Datum: screw axis and the nut flange's seat; lengths run towards the drive end.
- Joins a ball nut to the table above it.
- Nut: body Ø27.96 x 34; flange with four M4 on a 36 circle, 30° above and below horizontal; oil hole underneath, 22 along.
- Table: underside 16 above, with a shim of 0.3 to 0.7 between; M5 at ±18, 16.5 and 29 along; cross slot 6 x 38, 2 deep, at 6 along.
- Channel round it: 50 wide, floor 25 below, lower corners bevelled by 7.
- Guide blocks on both sides: inner faces at ±23, from 4 above the axis up to the table.
- Bellows frame at 36 along: M3 at ±12, 12 above.
- Two Ø18 buffers strike that end at ±13.5, 14 below, 3 kN each.
- A Ø4 grease nozzle comes from the + side, 18 below, 22 along, to a funnel nipple M5.
- Thrust 2,100 N both ways; 200 a year.

The nut must sit square and on centre, so flange face and bore are cut in one set-up, and the bore is measured from the top seat. The block is milled from 6061-T6, 45 wide and 36 long, with its underside 2 mm above the channel floor.

A rib 30 long and 5.98 wide enters the table's slot. With the thickest shim and its 0.3 chamfer, 1.0 mm of height still bears: 70 MPa under thrust, and 6,000 / (30 x 1.0) = 200 MPa under a full buffer blow if friction gives nothing, which is still to be tested.

The top seat is 15.5 above the axis, which suits a 0.5 shim. Only 1.5 mm of metal is left over the bore, so the M5 threads stand at ±18, beside it. They lie towards the drive end, where a buffer blow tries to open the joint.

The nipple sits in a pocket open to the bottom. A cross hole leads the grease inward, and a hole drilled down from the top through the bore takes it up to the nut. The nut itself shuts the upper end.

CAD program (CadQuery, mm):

```python
"""Nut bracket. From the brief's datum x runs across, y up and z towards the drive end."""

import math
import cadquery as cq

AXIS_Z = 31  # height of the ball screw
LEAD_IN, SMALL_LEAD_IN = 0.5, 0.3
PITCH = {3: 0.5, 4: 0.7, 5: 0.8}  # coarse threads
PILOT_PAST = 3  # a blind hole is drilled so much deeper than its thread
SIDE_SLOT_Z = 13
RAIL_Z = 32
BLOCK_H = 16
BLOCK_SUNK = 1  # the blocks stand in grooves of the carriage, which take the side load
CARRIAGE_X, CARRIAGE_L = 272, 180
DECK_Z = RAIL_Z + BLOCK_H - BLOCK_SUNK
BRACKET_SCREW_Y = 18
NUT_SCREW_XS = (70.5, 83)
CARRIAGE_NEAR = CARRIAGE_X + CARRIAGE_L / 2
BRACKET_W, BRACKET_LOW, BRACKET_TOP, BRACKET_BEVEL = 45, -23, DECK_Z - AXIS_Z, 5
BRACKET_L = 36
SHIM_T = 0.5
NUT_SEAT = BRACKET_TOP - SHIM_T
NUT_BRACKET_THREAD = 10.5
FLANGE_THREAD = 9.5
FRAME_THREAD = 7.5
RIB_W, RIB_L, RIB_H, RIB_PLAY = 6, 30, 1.5, 0.02  # across the bracket's top; it takes the thrust
NUT_RIB_AT = 6
NUT_D = 28
FLANGE_PCD, FLANGE_ANGLES = 36, (30, 150, 210, 330)
NIPPLE_AT = (16, SIDE_SLOT_Z - AXIS_Z, 22)  # its seat in the nut bracket: across, up, along
NIPPLE_ROOM = 12
GREASE_WAY = 4
GREASE_THREAD = 7.5
NUT_X = CARRIAGE_NEAR - BRACKET_L  # where the flange seats
BRACKET_FRAME_SCREW = (12, 43)  # across; height, counted like AXIS_Z


def pair(y, z, datum=0):
    """A place and its mirror image in the middle plane, with z counted from datum."""
    return [(-y, z - datum), (y, z - datum)]


def on_circle(d, angles, centre=(0, 0)):
    return [(centre[0] + d / 2 * math.cos(math.radians(a)), centre[1] + d / 2 * math.sin(math.radians(a))) for a in angles]


NUT_SCREWS = [(x, y) for x in NUT_SCREW_XS for y in (-BRACKET_SCREW_Y, BRACKET_SCREW_Y)]
NUT_BRACKET_HOLES = [(CARRIAGE_X + x - NUT_X, y) for x, y in NUT_SCREWS]  # along, across
BRACKET_FRAME_SCREWS = pair(*BRACKET_FRAME_SCREW, AXIS_Z)
FLANGE_SCREWS = on_circle(FLANGE_PCD, FLANGE_ANGLES)


def drill(body, face, places, d, deep):
    """Blind holes at places on the workplane face, whose normal points out of the body."""
    return body.copyWorkplane(face).pushPoints(places).hole(d, deep)


def tap(body, face, places, size, deep):
    """A blind tapped hole on its deeper pilot."""
    body = drill(body, face, places, size, deep)
    return drill(body, face, places, size - PITCH[size], deep + PILOT_PAST)


def bracket_outline(top):
    low = [(BRACKET_W / 2 - BRACKET_BEVEL, BRACKET_LOW), (BRACKET_W / 2, BRACKET_LOW + BRACKET_BEVEL), (BRACKET_W / 2, top)]
    return low + [(-x, y) for x, y in low[::-1]]


def ribbed_block(seat, rib_at):
    """The bevelled block with the rib across its top."""
    rib = (
        cq.Workplane("XY")
        .box(RIB_L, BRACKET_TOP + RIB_H - seat, RIB_W - RIB_PLAY, centered=(True, False, True))
        .faces(">Y")
        .edges()
        .chamfer(SMALL_LEAD_IN)
        .translate((0, seat, rib_at))
    )
    return cq.Workplane("XY").polyline(bracket_outline(seat)).close().extrude(BRACKET_L).union(rib)


across, up, at = NIPPLE_AT
flange_face = cq.Workplane("back")
frame_face = cq.Workplane("XY", origin=(0, 0, BRACKET_L))
seat_face = cq.Workplane("ZX", origin=(0, NUT_SEAT, 0))
nipple_face = cq.Workplane("YZ", origin=NIPPLE_AT)

bracket = (
    ribbed_block(NUT_SEAT, NUT_RIB_AT)
    .cut(cq.Workplane("XY").circle(NUT_D / 2).extrude(BRACKET_L))
    .faces("<Z")
    .edges("%CIRCLE")
    .chamfer(LEAD_IN)
)
bracket = tap(bracket, flange_face, FLANGE_SCREWS, 4, FLANGE_THREAD)
bracket = tap(bracket, frame_face, BRACKET_FRAME_SCREWS, 3, FRAME_THREAD)
bracket = tap(bracket, seat_face, NUT_BRACKET_HOLES, 5, NUT_BRACKET_THREAD)

# room for the grease nipple
bracket = bracket.cut(
    cq.Workplane("YZ", origin=(across, BRACKET_LOW, at))
    .slot2D(2 * (up - BRACKET_LOW) + NIPPLE_ROOM, NIPPLE_ROOM)
    .extrude(BRACKET_W / 2 - across)
)
bracket = tap(bracket, nipple_face, [(0, 0)], 5, GREASE_THREAD)
bracket = drill(bracket, nipple_face, [(0, 0)], GREASE_WAY, across + GREASE_WAY)
# grease rises to the nut's oil hole; the nut shuts the upper end
bracket = drill(bracket, seat_face, [(at, 0)], GREASE_WAY, NUT_SEAT - up)

result = bracket
```
